Two of these go into each slit valve actuator, 600 a year. Each drops into the neck of a sliding bar to hold the valve without air, and is lifted out by the cylinder's own air.

Depths count from the cylinder's outer face. A 25 mm bore goes 10 deep; a 10 mm bore continues into a 13 mm tunnel whose axis is 25.5 deep. The bar in it is 12 mm across, with a 6 mm neck 11 long. Air at 0.45 to 0.6 MPa enters through the floor of the 25 mm bore, about 10.7 mm off centre, and must leak neither to the tunnel nor outward.

A flat cap closes the outer face. A spring of 14 mm outside diameter sits 9 mm deep in it, is 16 long with the bar caught, and pushes with 40 to 50 N. The cap has a central 3.4 mm hole, through which a fitter must be able to draw the pin. Side load at the tip is 280 N. Room air, 60 °C.

Nose and piston are one turned piece of aged 17-4PH, so nothing can work loose between them. Both diameters run 0.06 mm under their bores.

The pin is 18.2 mm long and moves 4 mm. Dropped, its tip is 22.2 deep: 0.3 mm clear of the neck and 2.7 mm below the bar's surface. Lifted against the cap, it clears the bar by 1.3 mm.

Air acts on the ring between 25 and 10 mm, 412 mm². At 0.45 MPa that lifts with 185 N against the spring's 50. A 13 mm step, 0.5 high, keeps the piston off the floor so that air can spread under it.

Two grooves leave 1.2 mm for a 1.5 mm cord, a 20% squeeze. The nose groove stays inside the 10 mm bore at both ends of the movement. A 15 mm seat, 3 deep, centres the spring, and an M3 thread below it takes the fitter's screw.

The part in build123d (millimetres):

```python
"""Lock pin. z = 0 is the tip, and z runs outward to the cap; dropped, the tip is 22.2 below the cylinder's outer face."""

from build123d import *

G18 = 9.73  # 1/8 pipe thread, in the tables only; the pin has none
PITCH = {2: 0.4, 3: 0.5, 4: 0.7, 5: 0.8, 6: 1, 8: 1.25, 10: 1, G18: 0.907}
CORE = {2: 1.6, 3: 2.5, 4: 3.3, 5: 4.2, 6: 5, 8: 6.8, 10: 9, G18: 8.8}
RUN_OUT = 1.6  # pitches drilled beyond a thread
LOCK_PIN_D, LOCK_PIN_L, LOCK_BORE, LOCK_DEPTH, LOCK_LIFT, LOCK_FIT = 10, 18.2, 25, 10, 4, 0.06
LOCK_STEP, LOCK_GROOVES = (13, 0.5), ((7.6, 4.2, 2), (22.6, 14.4, 2))  # the step lets air under the pin's piston
LOCK_SPRING_D = 14
PIN_SEAT = 3
RELEASE_TAP = 5


def tapped(size, depth):
    Hole(size / 2, depth)
    Hole(CORE[size] / 2, depth + RUN_OUT * PITCH[size])


def make_ring(outer, inner, length):
    with BuildPart() as ring:
        with BuildSketch():
            Circle(outer / 2)
            Circle(inner / 2, mode=Mode.SUBTRACT)
        extrude(amount=length)
    return ring.part


def turned(outline):
    """A solid of revolution about z from its (z, r) outline."""
    with BuildPart() as solid:
        with BuildSketch(Plane.XZ):
            with BuildLine():
                Polyline((0, outline[0][0]), *[(r, z) for z, r in outline], (0, outline[-1][0]), close=True)
            make_face()
        revolve(axis=Axis.Z)
    return solid.part


def lock_pin_outline():
    nose, piston = (LOCK_PIN_D - LOCK_FIT) / 2, (LOCK_BORE - LOCK_FIT) / 2
    floor, (d, step) = LOCK_PIN_L + LOCK_LIFT - LOCK_DEPTH, LOCK_STEP
    return [(0, nose - 0.3), (0.3, nose), (floor, nose), (floor, d / 2), (floor + step, d / 2), (floor + step, piston), (LOCK_PIN_L, piston)]


with BuildPart() as pin:
    add(turned(lock_pin_outline()))
    for d, start, width in LOCK_GROOVES:
        with Locations((0, 0, start)):
            add(make_ring(LOCK_BORE, d, width), mode=Mode.SUBTRACT)
    with Locations((0, 0, LOCK_PIN_L)):
        Hole(LOCK_SPRING_D / 2 + 0.5, PIN_SEAT)
        tapped(3, PIN_SEAT + RELEASE_TAP)  # a screw through the cap's vent draws it for service

result = pin.part
```
